Between an aluminium table and the hard-anodised rail under it, something replaceable must slide. Each table rests on two of these, one on each side, which makes 4,000 a year.

- Rail: a top face from 35 to 51 mm from the centre plane. Its edges are rounded 1.5 mm, so it is flat from 36.5 to 49.5 mm.
- Table: a flat face 1.55 mm above the rail. It has a lengthwise dovetail groove centred 46 mm from the centre plane, 2.7 mm wide at the mouth, 3.9 mm at its widest and 1.55 mm deep.
- The table's end covers are 150 mm apart and close the groove.
- Load: up to 643 N on one side, at low speed. Light loads move at up to 1,000 mm/s.
- Dry running in paper dust, up to 50 °C.
- The table is pushed onto the rail from its end.

Acetal slides dry on hard-anodised aluminium and costs little to replace. The running face is 12.5 mm wide and the strip 149.6 mm long, so 643 N gives about 0.36 MPa after the rounded edges and chamfers are taken off.

The strip is 1.5 mm thick, which leaves 0.05 mm of running play in the 1.55 mm gap. A dovetail key, 2.4 mm at the neck and 3.6 mm at its widest, holds it in the table without glue or screws, and the end covers trap it.

Acetal grows more than aluminium. From 20 to 50 °C the difference over this length is about 0.4 mm, which is the gap left between the covers. The section is an extruded profile, sawn to length. A 0.7 mm chamfer at each end of the running face helps it onto the rail.

The model, in build123d:

```python
"""Top bearing."""

from math import dist
from build123d import *

PLUS_X = (1, 0, 0)
TABLE_HALF = 59
STRIP_T, STRIP_PLAY, STRIP_LEAD = 1.5, 0.05, 0.7
STRIP_BACK = STRIP_T + STRIP_PLAY
TOP_STRIP, TOP_KEY = (37, 49.5), 46  # across the way
KEY_NECK = 2.4
KEY_W = 3.6
KEY_H = 1.4
ARM_L = 149.6


def outline(points, radius=0):
    """A polygon whose corners are rounded by radius, or by a point's third number."""
    radii = [p[2] if len(p) > 2 else radius for p in points]
    with BuildSketch(mode=Mode.PRIVATE) as sketch:
        Polygon(*[p[:2] for p in points], align=None)
        for r in sorted(set(radii) - {0}):
            corners = [p[:2] for p, its in zip(points, radii) if its == r]
            fillet([v for v in sketch.vertices() if any(dist((v.X, v.Y), c) < 1e-6 for c in corners)], r)
    return sketch.sketch


def flat(across, off):
    """A point in the strip's own frame: so far from the centre plane, and so far above the rail."""
    return across, off


def dovetail(face, at, play=0):
    """The four corners of a bearing strip's key, or with play of its groove."""
    neck, wide, top = KEY_NECK / 2 + play, KEY_W / 2 + play, STRIP_BACK + KEY_H + play
    return [face(at - neck, STRIP_BACK), face(at - wide, top), face(at + wide, top), face(at + neck, STRIP_BACK)]


def strip_corners(span):
    """A bearing strip in its own frame: across the face that it runs on, and off it."""
    return [(span[1], STRIP_BACK), (span[1], STRIP_PLAY), (span[0], STRIP_PLAY), (span[0], STRIP_BACK)]


def top_bearing_section():
    return outline(strip_corners(TOP_STRIP) + dovetail(flat, TOP_KEY), 0.2)


section = top_bearing_section()

with BuildPart() as strip:
    extrude(Plane.YZ.offset(-ARM_L / 2) * section, ARM_L, dir=PLUS_X)
    with BuildSketch(Plane.XZ), Locations((-ARM_L / 2, STRIP_PLAY), (ARM_L / 2, STRIP_PLAY)):  # lead-ins of the running face
        RegularPolygon(STRIP_LEAD, 4)
    extrude(amount=TABLE_HALF, both=True, mode=Mode.SUBTRACT)

result = strip.part
```
